To raise or lower a parking leg of a plate lifter, the operator takes hold of a crosswise handle at its top, and this bar, 400 a year, is what the hand closes on. Measured from its middle, the edge of a 6 mm plate 60 wide meets it from the leg's side, over 30 either way, and is welded to it; on each end goes a steel ball knob of 25 with a flat 15 across, 10 from the ball's centre, and an M8 thread 14 deep. A gloved hand may pull with 300 N, in the worst case all on one ball.

The handle must fit a gloved hand and take a ball at each end. I saw it from 14 mm bright bar in S235, whose surface is already smooth enough to grip, so that only the ends are turned down and threaded.

Between its shoulders the bar is 110 long, about the width of a gloved palm. The 14 mm shoulder nearly fills the ball's 15 mm flat and leaves a step of only 0.5. Each M8 end is 12 long in a hole of 14, so the ball tightens on the shoulder and not on the bottom of its thread.

The weakest section is the 6 mm relief behind the thread. With the whole pull on one ball, and no help from its flat, it sees 300 N × 10 mm / 21 mm³ = 143 MPa, which S235 bears. At the plate's edge the full bar sees 300 × 35 / 269 = 39 MPa.

The model, in build123d:

```python
"""Grip bar."""

from math import ceil
from build123d import *

M8 = (8, 1.25)
KNOB_STUD = 12
GRIP_D = 14
GRIP_SPAN = 130
BALL_FLAT = 10


def half_section(*points):
    """The outline (r, z) of a turned piece."""
    with BuildSketch(Plane.XZ) as section:
        Polygon(*points, align=None)
    return section.sketch


def relief(thread):
    """Diameter and width of the groove in which an outside thread ends, after DIN 76."""
    d, pitch = thread
    return round(d - 1.6 * pitch, 1), max(3, ceil(2 * pitch))


def threaded_end(thread, shoulder, tip):
    """The outline (r, z) of a stud from its shoulder to its tip: relief, thread and chamfer."""
    (neck, width), r, out = relief(thread), thread[0] / 2, 1 if tip > shoulder else -1
    return [(neck / 2, shoulder), (neck / 2, shoulder + out * width), (r, shoulder + out * width), (r, tip - out * (r - neck / 2)), (neck / 2, tip)]


shoulder = GRIP_SPAN / 2 - BALL_FLAT
with BuildPart() as bar:
    revolve(half_section((0, 0), (GRIP_D / 2, 0), (GRIP_D / 2, shoulder), *threaded_end(M8, shoulder, shoulder + KNOB_STUD), (0, shoulder + KNOB_STUD)), Axis.Z)
    mirror(about=Plane.XY)

result = bar.part
```
